A basket wall is a row of 2.2 mm wire arches, each 49 mm wide to the wire's centres, with legs that cross and run down at 48 degrees in two touching layers. The wall narrows toward the floor, and the last arch at either end has a problem there. Design that last piece.

Take the rim's corner as datum, along the wall. The piece's middle is 39.7 mm from it at the left end and 38.1 mm at the right. The floor frame's corner is 28 mm from the datum and 96 mm down the slope, with a 6 mm bend radius. A 6 mm post runs from that corner up to the rim's. The next arch stands 35 or 37.4 mm further in.

The piece must continue the pattern, meet the 4 mm rim and floor wires, touch the post with the arch's outer side for a tack weld, and end on straight wire. One shape should do for both ends of the wall: we need 240,000 a year. The neighbours are all bare steel.

Only 10 to 12 mm of floor frame lies between this piece's middle and the corner. A leg that kept falling outward at 48 degrees would miss the frame, so the outer leg has to turn back.

It runs down to a knee 9 mm outside the middle, then returns inward, roughly parallel to the post, and lands 2.5 mm outside the middle. That is 1.6 mm short of the corner's bend at the tighter end, so the weld sits on straight wire.

The rest follows the row: 2.2 mm S235 wire, a 49 mm arch, and an inner leg with its knee at 26 mm and its tail at 31.5 mm. The arch's outer side comes up against the post at the left end and laps over it at the right, close enough to tack. The crown steps sideways so that the legs lie 2.22 mm apart and can cross. Turned over, the piece fits the other end with its layers still in the right order, so the wire former needs one set-up for both.

CAD program (CadQuery, mm):

```python
"""Lower end loop."""

from math import asin, cos, hypot, radians, sin, sqrt, tan
import cadquery as cq

FRAME_D = 4
LOOP_D = 2.2
BALL_D = 14  # the ball feet under the floor frame
FLARE = 28  # the rim stands this far outside the floor frame
FLOOR_Z = BALL_D + FRAME_D / 2
RIM_Z = 108
LEG_SLOPE = 48
TURNED_LEG = (9, 2.5)  # knee and tail of the end loop's leg that turns back, from the loop's middle
CROWN_R, CROWN_ANGLE = 27, 40  # each half of the arch's top
CHEEK_R = 20  # the arch's sides
PLAY = 0.02  # between wires that cross; the welds press them a little into each other
LAYER = (LOOP_D + PLAY) / 2  # one leg lies this far before the wall's plane, the other behind it
KNEE_X, TAIL_X = 26, 31.5  # from the loop's middle: the leg's bend, and its weld on the floor frame
KNEE_R = 4
TAIL_LAP = 1.5  # the tail runs on past its weld


def wall_height():
    """A wall's height: from the rim's centre down to the inside of the floor frame."""
    slant, lap = hypot(FLARE, RIM_Z - FLOOR_Z), (FRAME_D + LOOP_D) / 2 + PLAY
    return sqrt(slant**2 - lap**2)


def half_loop(knee_x, tail_x):
    """From the crown over the right cheek and down to the left; the crown steps out to the front layer."""
    shoulder, slope = radians(CROWN_ANGLE), radians(LEG_SLOPE)
    arm = CROWN_R * tan(shoulder / 2)
    step = cq.Vector(sqrt(arm**2 - LAYER**2), 0, LAYER)
    fall = cq.Vector(cos(shoulder), -sin(shoulder), 0)
    crown = cq.Vector(0, -(FRAME_D + LOOP_D) / 2, 0)
    cheek = crown + step + fall * arm
    hip = cheek + cq.Vector(sin(slope) - sin(shoulder), -cos(slope) - cos(shoulder), 0) * CHEEK_R
    knee = hip - cq.Vector(1, tan(slope), 0) * (hip.x + knee_x)
    weld = cq.Vector(-tail_x, -wall_height(), 0)

    leg_dir = (knee - hip).normalized()
    tail_dir = (weld - knee).normalized()
    setback = KNEE_R * tan(leg_dir.getAngle(tail_dir) / 2)
    bend_start = knee - leg_dir * setback
    bend_end = knee + tail_dir * setback
    return [
        cq.Edge.makeTangentArc(crown, step, cheek),
        cq.Edge.makeTangentArc(cheek, fall, hip),
        cq.Edge.makeLine(hip, bend_start),
        cq.Edge.makeTangentArc(bend_start, leg_dir, bend_end),
        cq.Edge.makeLine(bend_end, weld + tail_dir * TAIL_LAP),
    ]


def loop_path():
    """In the wall's plane, as for its left end: x along the wall from the piece's middle, y up it from the rim wire's centre, z outward."""
    plain = [
        edge.rotate(cq.Vector(0, 0, 0), cq.Vector(0, 1, 0), 180)
        for edge in half_loop(KNEE_X, TAIL_X)
    ]
    front = half_loop(*TURNED_LEG)
    return cq.Wire.assembleEdges(plain[::-1] + front)


path = loop_path()
d = LOOP_D

result = (
    cq.Workplane(cq.Plane(origin=path.positionAt(0), normal=path.tangentAt(0)))
    .circle(d / 2)
    .sweep(path)
)
```
